The elbow of a painting robot needs a hard stop. Design the dog on the elbow's side. Datum: the joint's axis and the reducer's flange face, heights outward.

The flange is 145 across. The reducer's nose, 124 across, stands 11.5 above it. M6 case screws sit on a 135 circle; the two at ±11.25° from the dog's centreline may hold it. Round the flange stands an aluminium rim, radius 73.5 to 81.5, 16 high, which you may notch.

The opposite hub turns from height 18 up. It has a track between radii 56 and 74.5, with its floor at 46. At each end sits a rubber pad, 16 wide radially, from height 21 to 46. Pads are placed to suit the dog, up to 60 wide.

The drive's peak is 412 N m. The case screws must not be sheared. Grease and paint mist. 150 a year.

The pads' mean radius is 65 mm, but they push square to flanks 27 mm off the dog's centreline, so their lever is √(65² - 27²) = 59 mm and the peak is 412 / 0.059 = 7.0 kN. The two M6 screws should clamp only, so the dog is keyed: its foot reaches to radius 81 and fills a notch in the rim, 16 high. About 8 x 16 mm of flank bears there, some 55 MPa, which the aluminium stands. The notch is milled 54.2 wide, 0.2 more than the dog: the key meets its flank after 0.1 mm, while the screws have 0.3 to each side in the dog's 6.6 holes.

The tooth runs between radii 57 and 73.5, 1 mm clear of the track on both sides, and is 45 high, 1 mm off its floor. The pad pushes about 25 mm above the key's middle, which tilts the dog with 175 N m; a width of 54 and the two screws hold that easily.

A relief of 62.5 radius, 12.5 high, clears the reducer's nose. The screw heads sink into slots at height 35, so nothing stands above the tooth.

C45 is ample without hardening, since it strikes only rubber. At 150 a year it is milled from a block in two set-ups and blackened.

The model, in OpenSCAD:

```openscad
/* J3 stop dog. */

$fn = 360;
eps = 0.01;

CLEARANCE = 6.6;  // M6
HEAD = 10;  // M6, ISO 4762

// RV-20E reducer
NOSE = 124;
FLANGE_FROM = 22;
CASE_BOLTS = 16;
CASE_BOLT_CIRCLE = 135;

BARREL_X1 = 166;
JOINT_X = 172;  // the reducer's output face, along the joint's axis; the rim ends at BARREL_X1
DOG_W = 54;
DOG_H = 45;
DOG_SEAT = 35;
DOG_TOOTH = [57, 73.5];
DOG_KEY_R = 81;
DOG_RELIEF = 12.5;

DOG_KEY_H = BARREL_X1 - JOINT_X + FLANGE_FROM;
DOG_FOOT_R = NOSE / 2 + 0.5;
DOG_NOTCH = [34, HEAD + 2];  // long and wide, across the dog, for each screw's head

// A piece of a ring between the dog's two parallel flanks.
module dog_outline(inner, outer, width = DOG_W) {
    intersection() {
        difference() {
            circle(outer);
            circle(inner);
        }
        translate([0, -width / 2])
            square([outer + 1, width]);
    }
}

module slot(length, width) {
    hull()
        for (side = [-1, 1])
            translate([side * (length - width) / 2, 0])
                circle(d = width);
}

difference() {
    union() {
        linear_extrude(DOG_KEY_H)
            dog_outline(DOG_TOOTH[0], DOG_KEY_R);
        linear_extrude(DOG_H)
            dog_outline(DOG_TOOTH[0], DOG_TOOTH[1]);
    }

    translate([0, 0, -eps])
        cylinder(r = DOG_FOOT_R, h = DOG_RELIEF + eps);

    for (side = [-1, 1]) {
        turn = side * 180 / CASE_BOLTS;
        translate(CASE_BOLT_CIRCLE / 2 * [cos(turn), sin(turn), 0]) {
            translate([0, 0, DOG_SEAT])
                linear_extrude(DOG_H)
                    slot(DOG_NOTCH[0], DOG_NOTCH[1]);
            translate([0, 0, -eps])
                cylinder(d = CLEARANCE, h = DOG_SEAT + 2 * eps);
        }
    }
}
```
